In a ship's 4000 A circuit breaker, two nested springs store the energy for closing. One end of them pushes on a crank, the other on a fixed pivot beside the mechanism. Design that pivot.

- Along its axis, from the outer face of the right mechanism frame: right frame 0 to 4 mm, with a 12 mm hole; left frame 56 to 60 mm, with a 16 mm hole; spring eye 89 to 105 mm, with a 14 mm bore.
- The eye pushes square to the axis with 710 to 1720 N and rocks about 8 degrees each way.
- Both frames already stand when the pivot goes in, from the spring's side.
- The eye must come off for service. A cross pin in the springs' guide cages them about 0.5 mm beyond their length at the crank's slackest point; charged, they are 40 mm short of that stop. After a closing the crank runs on past that point, and a one-way bearing holds it there.
- It has to last 10,000 closings under ship vibration, greased, in 45 °C air.
- 600 a year.

The spring pushes on the free end of an overhang, so bending at the left frame decides the size. From that frame's outer face to the middle of the eye is 37 mm. 1720 N x 37 mm on a 16 mm round (398 mm³) gives 160 MPa, which S355 carries well.

16 mm is also the most that passes the left frame's hole. The shaft therefore only steps down from there, and goes in from the spring's side with both frames standing.

At the right frame a 12 mm spigot passes through the plate and is spun over outside. The shoulder behind it bears on the inner face, so the plate is gripped from both sides.

The eye turns on a 14 mm seat between a shoulder and a clip groove, with 0.4 mm of side play in all. Taking the clip off frees the eye, but only with the springs discharged and bound may it come off. Charged, they would throw the eye off with up to 1720 N and shoot out 40 mm. So first isolate the breaker, switch off the supply of its charging motor, and close and open it once by hand. The one-way bearing may then still hold the springs partly compressed, well short of the cross pin's stop. So before the clip comes off, bind the springs' two eyes together with a tight steel strap of 16 x 0.5 mm round both ends: even 1720 N puts only 108 MPa on its two runs.

The shaft is round throughout, so it is turned from bar, then zinc plated.

The model, in FreeCAD:

```python
"""Anchor shaft."""

import FreeCAD as App
import Part
from FreeCAD import Vector

PLAY = 0.06
END_PLAY = 0.2
CHEEK_IN = 26
CHEEK_T = 4
CHEEK_OUT = CHEEK_IN + CHEEK_T
SPRING_X = -67


def turned(start, *steps):
    """A round piece along z from start, in steps (diameter, up to z)."""
    pieces, z = [], start
    for diameter, to in steps:
        pieces.append(Part.makeCylinder(diameter / 2, to - z, Vector(0, 0, z)))
        z = to
    return pieces[0].multiFuse(pieces[1:]).removeSplitter()


CLIP = {4: (9, 0.7), 6: (12, 0.7), 8: (16, 1), 9: (18.5, 1.1), 12: (23, 1.3)}  # DIN 6799 by groove: outside, thickness
GROOVE = {5: 4, 8: 6, 10: 8, 12: 9, 14: 12}


def rivet_end(d, head, high, as_set):
    """The end of a shank below z = 0: spun over to a head, or, before that, as long as the head's metal takes."""
    length = high if as_set else round(high * (head / d) ** 2, 1)
    return Part.makeCylinder((head if as_set else d) / 2, length, Vector(0, 0, -length))


def stud(d, grip, *steps, as_set):
    """A turned stud whose spigot is spun over in a hole of size d, in a plate from z = 0 to grip."""
    piece = turned(0, (d - PLAY, grip), *steps)
    end_edge = max(piece.Edges, key=lambda e: e.BoundBox.ZMin)
    piece = piece.makeChamfer(0.4, [end_edge])
    return piece.fuse(rivet_end(d - PLAY, d + 2.5, 0.8, as_set)).removeSplitter()


def clip_end(d, face):
    """The steps of a pin of size d that runs to a face and takes a clip behind it."""
    groove = GROOVE[d]
    end = face + END_PLAY + CLIP[groove][1] + 0.05
    return (d - PLAY, face + END_PLAY), (groove, end), (d - PLAY, end + (2.5 if d > 12 else 1.5))


as_set = True

eye = CHEEK_OUT - SPRING_X

result = stud(12, CHEEK_T, (16 - PLAY, eye - 8.2), *clip_end(14, eye + 8), as_set=as_set)
Part.show(result)
```
